This part carries a prosthetic knee and is itself the inner track of two full-complement needle bearings, 12 mm inside and 10 mm long, which lie from 20.5 to 30.5 mm either side of the knee's middle. An aluminium head grips it in a reamed 12 mm bore up to 17.8 mm from the middle and turns it through 135°, with an M5 set screw 14 mm out on the sensor side to hold it. Each bearing takes up to 4.9 kN; on the sensor side a small magnet carrier with a 4 mm peg, 5 mm long, sits on the end and with its magnet stands out 3.7 mm, and closed caps limit the room to 34.5 mm each way. Yearly need: 1,000.

Needles run directly on this surface, so it must be as hard as a bearing ring: 100Cr6, turned, hardened and ground to 11.98 mm. That also slides into the reamed 12 mm bore.

It is 60.6 mm long, which reaches almost through both bearings and leaves room for the magnet. Between the head's support at 17.8 mm and a bearing's middle at 25.5 mm, 4.9 kN bends it with 38 N m. On a solid 12 mm section that is about 220 MPa, low for hardened steel.

A flat 6 mm long, about 0.5 mm deep and centred 14 mm from the middle takes the set screw. It stops both turning and sliding, and lies inside the head, clear of the needles. One end has a 4 mm hole, 6 mm deep, for the peg. The ends are chamfered 0.6 mm to lead into the bearings.

CAD program (OpenSCAD, mm):

```openscad
// Axle.

$fn = 96;

eps = 0.01;

DRILL_POINT = 0.3;  // length of a drill's point, in diameters
AXLE_D = 12;
AXLE_HALF = 30.3;
AXLE_LEAD = 0.6;  // chamfer of the axle's ends
AXLE_FLAT = 5.5;
AXLE_FLAT_W = 6;
AXLE_SCREW_Y = 14;
HOLDER_PEG_D = 4;
HOLDER_PEG_L = 5;
AXLE_FIT = AXLE_D - 0.02;


// Profile of a diameter with a chamfer at each end.
function band(r, z0, z1, lead) =
    [[r - lead, z0], [r, z0 + lead], [r, z1 - lead], [r - lead, z1]];


// A box between two x, two y and two z.
module block(x, y, z) {
    translate([x[0], y[0], z[0]])
        cube([x[1] - x[0], y[1] - y[0], z[1] - z[0]]);
}


// What a hole takes out, down from z = 0.
module bored(d, depth) {
    rotate_extrude()
        polygon([
            [0, eps],
            [0, -depth - DRILL_POINT * d],
            [d / 2, -depth],
            [d / 2, eps]
        ]);
}


difference() {
    rotate_extrude()
        polygon(concat(
            [[0, -AXLE_HALF]],
            band(AXLE_FIT / 2, -AXLE_HALF, AXLE_HALF, AXLE_LEAD),
            [[0, AXLE_HALF]]
        ));

    block([-AXLE_D, AXLE_D],
          [AXLE_FLAT, AXLE_D],
          [AXLE_SCREW_Y - AXLE_FLAT_W / 2, AXLE_SCREW_Y + AXLE_FLAT_W / 2]);

    translate([0, 0, AXLE_HALF])
        bored(HOLDER_PEG_D, HOLDER_PEG_L + 1);
}
```
